This is the middle of a servo's body. It continues the 40 × 20 mm outline (corners R1.5) of two covers whose faces lie 25.4 mm apart. Datum: centre of the lower face, z up, x toward the lead.

- A 17 mm motor stands at x = −9.2, z = 2.2 to 23.2, and sheds about 4 W while the servo holds its load.
- A sensor hangs at x = 10, 11 × 9 mm with ears to y = ±8.2.
- Each end receives a 37.4 × 17.4 mm plug, up to 2.2 mm deep, notched to a radius of 2.3 mm about the corner screws' axes and 1.9 mm about the top screws' axes. A 0.8 mm rubber cord round it needs about a fifth of squeeze.
- Four M2 screws pass through at (±17.6, ±7.6). Two M1.4 screws reach 3.1 mm down at (3.4, ±8.3).
- The lead's grommet crosses the +x wall at z = 2.1: neck 6 × 3.4 mm, inner keeper 8.4 × 0.9 mm.

Expect splashes. We need 30,000 a year.

Heat decides the material: the motor's 4 W has to leave through this wall, so it is aluminium. Motor bore, screw corners and wire bay all run straight through, so at 30,000 a year an extruded section, sawn to 25.4 mm, replaces most of the milling.

The cradle is extruded undersize and bored to 17.1 mm, leaving 0.05 mm round the motor. The walls of the wire bay are 1.3 mm. The corners stay solid for the 2.2 mm screw holes, and two side bosses take M1.4 threads 3.8 mm deep.

Both ends get the same cut: a seat 2.2 mm deep with 0.1 mm of play, and a rebate 0.8 mm wide and 0.62 mm deep. That squeezes the cord by 22%. Seat and rebate pass inside all six screws, so water that follows a screw stays outside the seal.

A 6 mm notch holds the grommet's neck, and a 2 mm slot milled behind it takes the keeper.

The model, in build123d:

```python
"""Middle case."""

import math
from build123d import *

LENGTH, WIDTH, CORNER_R = 40, 20, 1.5
BASE_H, CASE_H = 2.2, 25.4
OUTPUT_X = 10
CENTRE_X = OUTPUT_X - 10.5  # a gear shaft above this part, from which the motor's place is counted
MOTOR_X = CENTRE_X - 8.7  # motor
CORNER_X = 17.6
CORNER_Y = 7.6
TOP_X = 3.4
TOP_Y = 8.3
CORNERS = [(sx * CORNER_X, sy * CORNER_Y) for sx in (-1, 1) for sy in (-1, 1)]
TOP_SCREWS = [(TOP_X, -TOP_Y), (TOP_X, TOP_Y)]
CASE_WALL, CRADLE_WALL, CRADLE_D, CRADLE_STOCK = 1.3, 1.25, 17.1, 0.15
SEAT_WALL = 1.2
SEAT_DEPTH = 2.2
SEAT_R = 1.1
SIDE_BOSS_R, CORNER_SEAT_R, CORNER_HOLE_D = 1.8, 2.2, 2.2  # seats and seals pass inside all six screws
REBATE_W = 0.8
REBATE_DEPTH = 0.62
TOP_THREAD, TOP_PITCH, TOP_THREAD_DEPTH, TOP_DRILL_DEPTH = 1.4, 0.3, 3.8, 4.6
LEAD_Z = 4.3
GROMMET_FLANGE = (8.4, 4)
NECK_W = 6
NECK_H = 3.4
NOTCH_H = LEAD_Z + NECK_H / 2 - BASE_H
KEEPER_SLOT_W = 2  # a slot in the case's solid corners takes the keeper
KEEPER_SLOT_X = LENGTH / 2 - SEAT_WALL - KEEPER_SLOT_W / 2
UP = (Align.CENTER, Align.CENTER, Align.MIN)
DOWN = (Align.CENTER, Align.CENTER, Align.MAX)


def level(z):
    return Plane.XY.offset(z)


def seat(grow=0.0):
    """Outline of the case's seats, grown outward: it passes inside the corner screws and the top screws."""
    with BuildSketch(mode=Mode.PRIVATE) as outline:
        Rectangle(LENGTH - 2 * SEAT_WALL, WIDTH - 2 * SEAT_WALL)
        add(corner_notches(CORNER_SEAT_R), mode=Mode.SUBTRACT)
        with Locations(TOP_SCREWS):
            Circle(SIDE_BOSS_R, mode=Mode.SUBTRACT)
        fillet(outline.vertices().filter_by(lambda v: abs(v.X) > LENGTH / 2 - SEAT_WALL - 0.01 or abs(v.Y) > WIDTH / 2 - SEAT_WALL - 0.01), SEAT_R)
        if grow:
            offset(amount=grow, kind=Kind.INTERSECTION)
    return outline.sketch


def cut_corners(wall, block):
    """The inside of a wall, with each corner cut off at 45 degrees so far from its screw."""
    with BuildSketch(mode=Mode.PRIVATE) as inside:
        Rectangle(LENGTH - 2 * wall, WIDTH - 2 * wall)
        chamfer(inside.vertices(), (LENGTH + WIDTH) / 2 - 2 * wall - CORNER_X - CORNER_Y + block * math.sqrt(2))
    return inside.sketch


def corner_notches(radius):
    """Open corners round the four long screws."""
    with BuildSketch(mode=Mode.PRIVATE) as notches:
        with GridLocations(2 * (CORNER_X + 4 - radius), 2 * (CORNER_Y + 4 - radius), 2, 2):
            RectangleRounded(8, 8, radius)
    return notches.sketch


def case_section():
    """The extruded section: motor cradle, four solid corners and two bosses for the top screws."""
    inside_x, ledge = LENGTH / 2 - CASE_WALL, CASE_WALL - SEAT_WALL
    with BuildSketch(mode=Mode.PRIVATE) as bay:
        add(cut_corners(CASE_WALL, CORNER_SEAT_R + ledge))
        with Locations((MOTOR_X, 0)):
            Rectangle(LENGTH, WIDTH, align=(Align.MAX, Align.CENTER), mode=Mode.SUBTRACT)
            Circle(CRADLE_D / 2 + CRADLE_WALL, mode=Mode.SUBTRACT)
        with Locations(TOP_SCREWS):
            Circle(SIDE_BOSS_R + ledge, mode=Mode.SUBTRACT)
        fillet(bay.vertices(), 0.6)
    with BuildSketch(mode=Mode.PRIVATE) as cradle:
        with Locations((-inside_x, 0)):
            Rectangle(4, 10, align=(Align.MIN, Align.CENTER))
        with Locations((MOTOR_X, 0)):
            Circle(CRADLE_D / 2 - CRADLE_STOCK)
        fillet(cradle.vertices(), 0.6)
    with BuildSketch(mode=Mode.PRIVATE) as section:
        RectangleRounded(LENGTH, WIDTH, CORNER_R)
        add([bay.sketch, cradle.sketch], mode=Mode.SUBTRACT)
    return section.sketch


with BuildPart() as case:
    extrude(case_section(), CASE_H)
    for z, way in ((0, 1), (CASE_H, -1)):
        for grow, depth in ((0, SEAT_DEPTH), (REBATE_W, REBATE_DEPTH)):
            with BuildSketch(level(z)):
                add(seat(grow))
            extrude(amount=way * depth, mode=Mode.SUBTRACT)
    with Locations((MOTOR_X, 0, CASE_H)):
        Hole(CRADLE_D / 2)
    with Locations([(x, y, CASE_H) for x, y in CORNERS]):
        Hole(CORNER_HOLE_D / 2)
    with Locations((LENGTH / 2, 0, 0)):  # notch for the grommet
        Box(4, NECK_W, NOTCH_H, align=UP, mode=Mode.SUBTRACT)
    with BuildSketch():  # slot for the grommet's keeper
        with Locations((KEEPER_SLOT_X, 0)):
            SlotCenterToCenter(GROMMET_FLANGE[0], KEEPER_SLOT_W, rotation=90)
    extrude(amount=NOTCH_H, mode=Mode.SUBTRACT)
    with Locations([(x, y, CASE_H) for x, y in TOP_SCREWS]):
        Cylinder(TOP_THREAD / 2, TOP_THREAD_DEPTH, align=DOWN, mode=Mode.SUBTRACT)
        Cylinder((TOP_THREAD - TOP_PITCH) / 2, TOP_DRILL_DEPTH, align=DOWN, mode=Mode.SUBTRACT)

result = case.part
```
